Every machine we hire out carries a plate with its type, serial number, year, mass and power, 300 plates a year. It goes on the painted rear face of a pressed steel cowl, 1.5 mm thick, where a person standing behind the machine can read it.

The flat part of that face is 88 mm high and about 200 mm wide; beyond it the sheet curves away or is slotted for a lever. There are cables and moving levers behind the sheet, so nothing may come through it. The plate gets sun, diesel, mud, stiff brushes and a pressure washer, and it has to stay legible and attached for the machine's life. It carries no load.

Nothing may pass through the cowl, so the plate is glued and has no holes. Glue wants area and a flat seat: 146 × 84 mm uses almost the full height of the flat and stops short of the curves, where an edge would stand off and peel.

The corners are rounded to 14 mm, since a square corner is where a brush or water jet starts to lift a plate.

I choose 1 mm aluminium 5052-H32. It doesn't rust at a scratched edge as steel would, and it is stiff enough to stay flat while the glue sets. The outline is laser-cut from painted sheet, and the lettering can be marked through the paint, so each serial number needs no tool of its own.

CAD program (CadQuery, mm):

```python
"""Data plate."""

import cadquery as cq

length = 1

result = (
    cq.Workplane("XY")
    .rect(146, 84)
    .extrude(length)
    .edges("|Z")
    .fillet(14)
)
```
